We need a part that carries both bearings of a small fan motor and joins them to the motor's core and to its moulded plastic base. Measure from its base end.

Two 3 × 7 × 3 mm ball bearings sit with their outer faces at 0 and 15.5 mm. A spring loads them toward each other with 2.2 N, and the air adds up to 0.85 N. Their inner rings are 4.3 mm across and turn at 22,000 rpm, so the two seats must share one axis. Don't squeeze the outer rings, or the bearings lose their clearance.

The base is moulded round the first 6.5 mm and must not let go when hot, at 70 °C air plus the motor's own heat. The core, with a bore of 8.66 mm, is bonded on from 6.9 to 15.3 mm. It reacts about 5 mNm. Yearly need: 1,000,000.

Brass C360 cuts fast and clean, which suits a million small turned parts, and it holds the seats true while hot plastic is moulded round it. Both seats are bored in one chucking so that they share an axis.

The seats are 7.02 mm wide and 3 mm deep. The bearings slip in with 0.02 mm of play, which retaining glue fills, so nothing squeezes the rings. Between the seats the bore narrows to 6.2 mm. That leaves a shoulder at each end for the outer rings to push against, and clears the turning inner rings.

Outside, 8.6 mm leaves 0.06 mm for the core's bond and a wall of 0.79 mm at the seats. A groove from 3.8 to 4.8 mm, cut to 7.8 mm, fills with plastic and keeps the tube from sliding out of the base. It lies beyond the end of the seat, so the wall under it is still 0.8 mm. Chamfers of 0.2 mm lead the bearings and the core in.

With the groove alone, nothing but the plastic's shrink would keep the tube from turning in the base, for the groove is round. The core's 5 mNm is only 1.2 N at the tube's skin, but that grip slackens when hot and can't be counted on. So the tube has a straight knurl of 0.5 mm pitch from 5.2 to 6.2 mm, whose 54 notches, 0.2 mm deep, fill with plastic. There it lies inside the base, clear of both seats and of the core, with 1 mm of wall under it. It is rolled before the bore is cut, on a band first turned to about 8.44 mm, so that its crests rise no higher than 8.6 mm.

The model, in FreeCAD:

```python
"""Bearing tube."""

import FreeCAD as App
import Part
from FreeCAD import Vector

BEARING_W = 3
TUBE_D, TUBE_BORE, TUBE_L, TUBE_CHAMFER = 8.6, 6.2, 15.5, 0.2
TUBE_GROOVE, TUBE_GROOVE_D, SEAT_D = (3.8, 4.8), 7.8, 7.02  # 683ZZ bearings slip into their seats with retaining glue
KNURL, KNURL_TEETH, KNURL_DEEP = (5.2, 6.2), 54, 0.2  # straight, 0.5 pitch, rolled before boring; keeps the tube from turning in the base


def turned(*profile):
    """A round body from its (radius, z) outline."""
    points = [Vector(r, 0, z) for r, z in profile]
    face = Part.Face(Part.makePolygon(points + points[:1]))
    return face.revolve(Vector(0, 0, 0), Vector(0, 0, 1), 360)


def tube_room():
    """The whole tube's outside as a solid, grooved but not yet bored or knurled."""
    a, b = TUBE_GROOVE
    return turned((0, 0), (TUBE_D / 2, 0), (TUBE_D / 2, a), (TUBE_GROOVE_D / 2, a), (TUBE_GROOVE_D / 2, b), (TUBE_D / 2, b), (TUBE_D / 2, TUBE_L), (0, TUBE_L))


def rims(shape, z):
    """The circular edges at height z, smallest first."""
    edges = [e for e in shape.Edges if isinstance(e.Curve, Part.Circle) and abs(e.Curve.Center.z - z) < 1e-6]
    return sorted(edges, key=lambda e: e.Curve.Radius)


tube = tube_room()
tube = tube.cut(Part.makeCylinder(TUBE_BORE / 2, TUBE_L))
tube = tube.cut(Part.makeCylinder(SEAT_D / 2, BEARING_W, Vector(0, 0, TUBE_L - BEARING_W)))
tube = tube.cut(Part.makeCylinder(SEAT_D / 2, BEARING_W))
tube = tube.makeChamfer(TUBE_CHAMFER, rims(tube, TUBE_L) + rims(tube, 0)[:1])

# each notch of the knurl is the inner half of a square that stands on its corner
r, z = TUBE_D / 2, KNURL[0]
square = Part.makePolygon([
    Vector(r + KNURL_DEEP, 0, z),
    Vector(r, KNURL_DEEP, z),
    Vector(r - KNURL_DEEP, 0, z),
    Vector(r, -KNURL_DEEP, z),
    Vector(r + KNURL_DEEP, 0, z),
])
notch = Part.Face(square).extrude(Vector(0, 0, KNURL[1] - KNURL[0]))
knurl = [notch.rotated(Vector(0, 0, 0), Vector(0, 0, 1), (i + 0.5) * 360 / KNURL_TEETH) for i in range(KNURL_TEETH)]

result = tube.cut(knurl)
Part.show(result)
```
